- Goes between a satellite's fuel tank and the aluminium shelf that carries it, and keeps the tank's heat from draining into the shelf.
- Tank: 324 mm across, passing through a 328 mm hole in the shelf. It rests on a steel flange 345 mm across, with three lugs for M6 screws on a 180 mm radius, 120° apart.
- Shelf: M6 threads under those lugs.
- A 15 W heater must hold the tank at least 10 K above the shelf.
- Load: 30 kg of tank and fuel at 6 g, pressing down.
- Vacuum, with the shelf near 10 °C.
- Six a year.

Heat and load both go through this one ring. At 6 g the tank presses with 1.8 kN, and spread over the flange's full 9,000 mm² that is only 0.2 MPa. So I can choose the material for heat alone.

Phenolic laminate conducts about 0.3 W/mK. At 4 mm thick the ring passes roughly 0.8 W/K, and the three steel screws add 0.1. Holding 10 K then costs 9 W of the heater's 15, with the rest left for what the tank radiates.

The outline follows the flange: 345 mm outside, 328 inside, and three lugs of 12 mm radius with 6.6 mm holes. The bore matches the shelf's, so the tank passes with 2 mm all round. Small fillets run the lugs into the ring.

A flat ring is quickly routed from sheet, and because it is one piece it can't be fitted unevenly under the three lugs.

CAD program (CadQuery, mm):

```python
"""Tank isolator."""

import math
import cadquery as cq

CLEAR = {3: 3.4, 4: 4.5, 5: 5.5, 6: 6.6, 8: 9}  # ISO 273 clearance holes
TANK_D = 324
TANK_FLANGE = 345
TANK_LUG_R = 180
TANK_ISOLATOR_T = 4  # on it a tank's heater holds the propellant 13 K above the structure


def polar(r, angle):
    return r * math.cos(math.radians(angle)), r * math.sin(math.radians(angle))


def circle_of(r, count, start=0):
    return [polar(r, start + 360 * k / count) for k in range(count)]


TANK_LUGS = circle_of(TANK_LUG_R, 3, 60)


def in_lug_corner(edge):
    """Whether an upright edge lies where a lug meets the flange."""
    c = edge.Center()
    on_rim = abs(math.hypot(c.x, c.y) - TANK_FLANGE / 2) < 0.1
    return on_rim and any(math.hypot(c.x - x, c.y - y) < 12.1 for x, y in TANK_LUGS)


bore = TANK_D + 4
thick = TANK_ISOLATOR_T

result = (
    cq.Workplane("XY")
    .circle(TANK_FLANGE / 2)
    .extrude(thick)
    .union(cq.Workplane("XY").pushPoints(TANK_LUGS).circle(12).extrude(thick))
    .edges("|Z")
    .filter(in_lug_corner)
    .fillet(5)
    .cut(cq.Workplane("XY").circle(bore / 2).extrude(thick))
    .cut(cq.Workplane("XY").pushPoints(TANK_LUGS).circle(CLEAR[6] / 2).extrude(thick))
)
```
